Children may reach a toy's three AA cells only with a tool, and the screw must stay in the cover. The cover closes the back of the robot's head; x runs back from the battery box's rim, z up from the middle of the sill below. The cells stand upright side by side at y = -14.6, 0 and 14.6, and bulge 4.15 mm past the rim. The sill rises 1.25 mm toward y = ±23.8, and its inner face is about 5 mm behind the rim. Over each side wall of the 46.6 mm wide box a lug reaches 3 mm back, its underside at z = 53.5. A screw boss ends at x = 6.8, z = 61.6; the screw is 2.3 mm, with 6 mm of thread after 7 mm necked to 1.6 mm. Above, the head's crown ends about 15 mm behind the rim. It has to survive drops; 200,000 a year.

One screw is enough if the other edges hook in. The door is tilted by about 20°, set behind the sill and swung shut.

- A tongue 10 mm wide reaches 2 mm down behind the sill. A sharp root could crack in a drop, so it has a 0.4 mm radius in front and behind. The side walls end just under the box's lugs, so the closed door can't rise off the sill.
- Two round notches in its floor clear the outer cells while it is tilted.
- The screw's neck sits in a 1.9 mm hole. The 2.3 mm thread is driven through it once, at assembly, and can't be pulled back. When undone, the thread backs into a 2.6 mm tube, so the screw stays in the door.
- Three ribs stop just behind the cells and keep them in place in a drop. Ribs 1 mm wide at their edge would grow to as much as 1.35 mm at the root, on a 1.2 mm wall, and leave sink marks on the door's back. These are 0.6 mm at the edge and at most 0.8 mm at the root, two thirds of the wall, with only 0.3° of draft a side, so their cores are polished. A fine texture on the door's back hides what mark is left. Thin ribs buckle sooner, so two of the three hold the cells' upper half: with their edges steadied by the cells, the pair bears over 200 N. At 300 times gravity the 69 g of cells press back with 203 N, about 110 N of it on that pair.
- A raised block and a cap carry on the head's shape. Inside they are hollow, with 1.2 mm walls and 0.6 mm corner radii against cracks.

I mould it in ABS for toughness. It is drawn backward, and the core reaches under cap and tongue, so no slide is needed.

The part in CadQuery (millimetres):

```python
"""Battery door, drawn where it sits in the robot: the brief's datum (rim, middle of the sill) is at x = 33, z = 96.2."""

import math
import cadquery as cq

WALL = 1.2
COVER = 1.4                 # thickness of the head's white skin
GAP = 0.2                   # running clearance of mouldings
DRAFT, SLIGHT = 0.7, 0.55       # on walls; on cores and ribs
CORNER, ROOT = 0.6, 0.4     # radius of the inside corners between walls, and at the roots of ribs
CLEAR = 2.6
WELL = 5.2
BOSS = 4.8
SIDE, FRONT = "XZ", "YZ"        # SIDE looks at the left side (x, z), FRONT along the body (y, z)
HEAD = [(62, -33.5, 35.8, 34.6, 0.56, 0.6), (68, -35.3, 35.9, 34.3, 0.56, 0.6), (75, -38.5, 36.4, 33.2, 0.6, 0.62), (82, -41, 37.5, 33.5, 0.68, 0.66),
        (89, -42.6, 39, 35, 0.76, 0.72), (94, -43.5, 40.4, 38, 0.82, 0.76), (99, -43.4, 41.8, 39.8, 0.84, 0.78), (105, -42.4, 44.5, 39.8, 0.84, 0.8),
        (114, -40.4, 53, 38.9, 0.83, 0.8), (123, -38.2, 56.5, 37.5, 0.82, 0.82), (135, -35.4, 58, 35, 0.82, 0.85), (145, -32.8, 58, 32.8, 0.81, 0.86),
        (153, -29.3, 57, 30.3, 0.78, 0.84), (159.5, -24.5, 51, 26.5, 0.72, 0.77), (163.5, -16, 40, 21.5, 0.66, 0.68), (165.4, -5, 28, 13, 0.6, 0.6)]
WIDEST, DOME_Z = 4, 150     # x of the widest line; where the dome begins
SHELL = COVER + GAP         # the door's apron lies this far under the white skin
BACK_X = 48
CELL_D = 14.3
CELL_PITCH = 14.6
BAY_X, BAY_RIM, BAY_LOW, BAY_WALL, BAY_HALF = 21.5, 33, 97.5, 1.2, 23.3
CELL_X = BAY_X + BAY_WALL + CELL_PITCH / 2
BAY_SILL = (BAY_LOW - 1.3, BAY_LOW - 0.05)      # height of the sill under the door, in the middle and at the sides
CELL_RIBS = (111, 135, 142)
CELL_YS = (-CELL_PITCH, 0, CELL_PITCH)
TOP_SCREW_Z = 157.8
DOOR_SEAT = 46
NECK = 1.6
NECK_L = 7
DOOR_BOSS = DOOR_SEAT + WALL - NECK_L - 2 * GAP
DOOR_TONGUE, DOOR_TONGUE_X = (10, 2), (BAY_RIM + 2.6, BAY_RIM + 4)      # its width and its depth behind the sill; its two faces
BLOCK_SIDE = [(BAY_RIM, 115), (47.5, 118), (57.6, 131, 3), (56.4, 149.9, 1), (BAY_RIM, 149.5)]
BLOCK_PLAN = [(0, 60), (19.5, 60), (23.2, BACK_X), (23.5, BAY_RIM), (0, BAY_RIM)]
CAP = [(0, 163.2), (8.5, 163, 4), (13, 159.4, 4), (20.8, 157.6, 6), (23.6, 148.2), (0, 148.1)]
CAP_BACK = [(BACK_X + 0.4, 147), (56.9, 147), (56.2, 157.5, 3), (53, 159.3), (52, 165), (BACK_X + 0.7, 165)]


def tan(angle):
    return math.tan(math.radians(angle))


def both(half):
    """A half outline and its mirror image; points in the middle of a straight are dropped."""
    whole = [*half, *[(-p[0], *p[1:]) for p in reversed(half) if p[0]]]
    return [p for k, p in enumerate(whole) if p[0] or whole[k - 1][1] != p[1]]


def oblong(centre, length, width):
    return [(centre[0] + u * length / 2, centre[1] + v * width / 2) for u, v in ((-1, -1), (1, -1), (1, 1), (-1, 1))]


def inset(points, by):
    """The outline moved inward; a point's third figure is its corner radius."""
    spots, moved = [cq.Vector(*p[:2]) for p in points], []
    sense = math.copysign(1, sum(spots[k - 1].cross(p).z for k, p in enumerate(spots)))
    for k, p in enumerate(spots):
        a, b = (p - spots[k - 1]).normalized(), (spots[(k + 1) % len(spots)] - p).normalized()
        q = p + cq.Vector(0, 0, sense).cross(a + b) * (by / (1 + a.dot(b)))
        radius = points[k][2] if len(points[k]) > 2 else 0
        moved.append((q.x, q.y, radius and max(radius - by * math.copysign(1, sense * a.cross(b).z), 0.15)))
    return moved


def outline(points, plane="XY", offset=0.0):
    """Lines through the points, with an arc where a point has a radius."""
    spots, corners = [cq.Vector(*p[:2]) for p in points], []
    for k, p in enumerate(spots):
        a, b = (spots[k - 1] - p).normalized(), (spots[(k + 1) % len(spots)] - p).normalized()
        radius, half = points[k][2] if len(points[k]) > 2 else 0, a.getAngle(b) / 2
        corners.append([p + a * (radius / math.tan(half)), p + (a + b).normalized() * (radius / math.sin(half) - radius), p + b * (radius / math.tan(half))] if radius else [p])
    start = corners[-1][-1]
    drawn = cq.Workplane(plane).workplane(offset=offset).moveTo(start.x, start.y)
    for corner in corners:
        drawn = drawn.lineTo(corner[0].x, corner[0].y)
        if len(corner) > 1:
            drawn = drawn.threePointArc((corner[1].x, corner[1].y), (corner[2].x, corner[2].y))
    return drawn.wire()


def prism(points, start, end, plane="XY", draft=0.0):
    """The outline extruded from start to end along the plane's normal, narrowing by the draft."""
    base = outline(points, plane, start)
    if not draft:
        return base.extrude(end - start)
    tip = outline(inset(points, abs(end - start) * tan(draft)), plane, end)
    return cq.Workplane(obj=cq.Solid.makeLoft([base.val(), tip.val()], True))


def post(at, d, start, end, plane="XY", draft=0.0):
    """A round post or hole, d across at its start, narrowing by the draft."""
    r = d / 2 - abs(end - start) * tan(draft)
    turned = cq.Workplane("XZ").polyline([(0, start), (d / 2, start), (r, end), (0, end)]).close().revolve(360, (0, 0, 0), (0, 1, 0))
    place = cq.Location(cq.Plane.named(plane)) * cq.Location(cq.Vector(*at))
    return cq.Workplane(obj=turned.val().moved(place))


def sharp_edges(body):
    """The sharp outside edges of a body."""
    found = []
    for edge in body.Edges():
        middle = edge.positionAt(0.5)
        normals = [face.normalAt(middle) for face in body.Faces() if any(edge.isSame(other) for other in face.Edges())]
        if len(normals) > 1:
            a, b = normals[:2]
            if a.getAngle(b) > math.radians(20) and not body.isInside(middle + (a - b) * 0.05):
                found.append(edge)
    return found


def resampled(rows, count, columns):
    """Rows at even steps, on curves that pass through the given ones and never overshoot them."""
    steps = [math.hypot(b[0] - a[0], max(abs(b[i] - a[i]) for i in columns)) for a, b in zip(rows, rows[1:])]
    rates = [[(v - u) / h for u, v in zip(a, b)] for a, b, h in zip(rows, rows[1:], steps)]
    slopes = [rates[0], *([2 * p * q / (p + q) if p * q > 0 else 0 for p, q in zip(a, b)] for a, b in zip(rates, rates[1:])), rates[-1]]
    out = []
    for i in range(count):
        s, k = i * sum(steps) / (count - 1), 0
        while k < len(steps) - 1 and s > steps[k]:
            s, k = s - steps[k], k + 1
        t, h = s / steps[k], steps[k]
        out.append([(1 + 2 * t) * (1 - t) ** 2 * a + t * (1 - t) ** 2 * h * p + t * t * (3 - 2 * t) * b + t * t * (t - 1) * h * q
                    for a, b, p, q in zip(rows[k], rows[k + 1], slopes[k], slopes[k + 1])])
    return out


def slope(rows, k, column):
    a, b = rows[max(k - 1, 0)], rows[min(k + 1, len(rows) - 1)]
    return (b[column] - a[column]) / (b[0] - a[0])


def quarter(centre, a, b, full):
    """A quarter of a rounded section from centre + a to centre + b: 0.55 is an ellipse, 0.9 nearly square."""
    return cq.Edge.makeBezier([centre + a, centre + a + b * full, centre + b + a * full, centre + b])


def skin(depth=0.0):
    """The head and torso, that far under the white skin."""
    rows, sections = resampled(HEAD, 28, (1, 2, 3)), []
    for k, (z, front, back, width, full_front, full_back) in enumerate(rows):
        drop = depth * max(0, (z - DOME_Z) / (HEAD[-1][0] - DOME_Z)) ** 1.5
        inward = [depth * math.hypot(1, s) + s * drop for s in (-slope(rows, k, 1), slope(rows, k, 2), slope(rows, k, 3))]
        centre, left = cq.Vector(WIDEST, 0, z - drop), cq.Vector(0, inward[2] - width, 0)
        fore, aft = cq.Vector(front + inward[0] - WIDEST, 0, 0), cq.Vector(back - inward[1] - WIDEST, 0, 0)
        right = left * -1
        sections.append(cq.Wire.assembleEdges([quarter(centre, fore, left, full_front), quarter(centre, left, aft, full_back),
                                               quarter(centre, aft, right, full_back), quarter(centre, right, fore, full_front)]))
    return cq.Workplane(obj=cq.Solid.makeLoft(sections))


def door_parts(depth):
    """The door's apron and its block, that far under their surface."""
    mouth = BAY_RIM + GAP - 3 * depth
    apron = inset(both([(0, 148), (BAY_HALF + 0.2, 148), (BAY_HALF + 0.2, BAY_SILL[1] + 0.25), (0, BAY_SILL[0] + 0.25)]), depth)
    side = [(mouth - 1 if x < BAY_RIM + 5 else x, z, r and max(r, CORNER + 0.1)) for x, z, r in inset(BLOCK_SIDE, depth)]
    plan = [(mouth if x < BAY_RIM + 5 else x, y, r) for y, x, r in inset(both(BLOCK_PLAN), depth)]
    return [skin(SHELL + depth).intersect(prism(apron, mouth, 62, FRONT, 1)), prism(side, -30, 30, SIDE).intersect(prism(plan, 110, 155))]


def door_body(depth):
    apron, block = door_parts(depth)
    return apron.union(block)


def cap_body(depth):
    back = [(x if x > BACK_X + 3 else x - 3 * depth, z, r) for x, z, r in inset(CAP_BACK, depth)]
    return prism(inset(both(CAP), depth), BACK_X - 4, 60, FRONT, 6).intersect(prism(back, -30, 30, SIDE))


def door_well():
    return post((0, TOP_SCREW_Z), WELL - 0.4, DOOR_SEAT + WALL, 62, FRONT, -DRAFT)


def door_tube():
    return post((0, TOP_SCREW_Z), CLEAR, DOOR_SEAT, DOOR_BOSS, FRONT, -SLIGHT)


def door_throat():
    """Opens the block's top for the cells, and into the cap."""
    return [prism(oblong((0, 150.3), 2 * (BAY_HALF - BAY_WALL), 7.4), BAY_RIM - 1, BACK_X + 0.3, FRONT, DRAFT), prism(oblong((0, 149.5), 37, 5.4), BACK_X, 54.6, FRONT, DRAFT)]


rooms = [room.solids().val() for room in (*door_parts(BAY_WALL), cap_body(BAY_WALL))]
width, depth = DOOR_TONGUE

door = door_body(0).union(cap_body(0))
for room in rooms:              # each is rounded but for its mouth
    mouth = room.BoundingBox().xmin + 1.5
    door = door.cut(room.fillet(CORNER, [edge for edge in sharp_edges(room) if edge.positionAt(0.5).x > mouth]))
for opening in door_throat():
    door = door.cut(opening)

well_wall = post((0, TOP_SCREW_Z), WELL + 1.8, DOOR_SEAT, 60, FRONT, -DRAFT)
door = door.union(well_wall.intersect(prism([(40, 149), *inset(CAP_BACK, 0.5)[1:-1], (40, 165)], -10, 10, SIDE)))
door = door.union(post((0, TOP_SCREW_Z), BOSS + 0.2, DOOR_SEAT, DOOR_BOSS, FRONT, SLIGHT))      # the screw's thread backs into this tube, and can't be pulled through the hole behind it
door = door.cut(door_well()).cut(post((0, TOP_SCREW_Z), NECK + 1.5 * GAP, DOOR_SEAT, 60, FRONT)).cut(door_tube())

rib_limit = door_body(BAY_WALL / 2)
for z in CELL_RIBS:             # ribs that keep the cells from moving back; thin, and with half the draft, against sink marks
    rib = prism(oblong((0, z), 2 * CELL_PITCH + 3, 0.6), CELL_X + CELL_D / 2 + GAP, 60, FRONT, -SLIGHT / 2)
    door = door.union(rib.intersect(rib_limit))

    def at_root(edge):
        middle = edge.positionAt(0.5)
        return abs(middle.z - z) < 1 and abs(middle.y) < CELL_PITCH and middle.x > CELL_X + CELL_D / 2 + 1

    door = door.edges().filter(at_root).fillet(ROOT)

front, back = DOOR_TONGUE_X
tip, top, rise = BAY_SILL[0] - depth, BAY_SILL[0] + BAY_WALL, (BAY_SILL[1] - BAY_SILL[0]) / (BAY_HALF + GAP)


def under(x):
    return x, BAY_SILL[0] + 0.26 + (x - BAY_RIM) * tan(1)        # a hair inside the floor's lower face


tongue = [(front, tip), (*under(front), ROOT), under(front - 2 * ROOT), (front - 2 * ROOT, top),
          (back + 2 * ROOT, top), under(back + 2 * ROOT), (*under(back), ROOT), (back, tip)]
for way in (1, -1):             # tongue behind the sill, rounded at its root; each half rises with the floor
    door = door.union(cq.Workplane(obj=cq.Solid.extrudeLinear(outline(tongue, SIDE).val(), [], cq.Vector(0, way * width / 2, rise * width / 2))))
for y in CELL_YS[::2]:          # its floor passes the outer cells as the tongue is hooked in
    door = door.cut(post((CELL_X, y), CELL_D + 2 * GAP, BAY_SILL[0], BAY_LOW + 5))

result = door
```
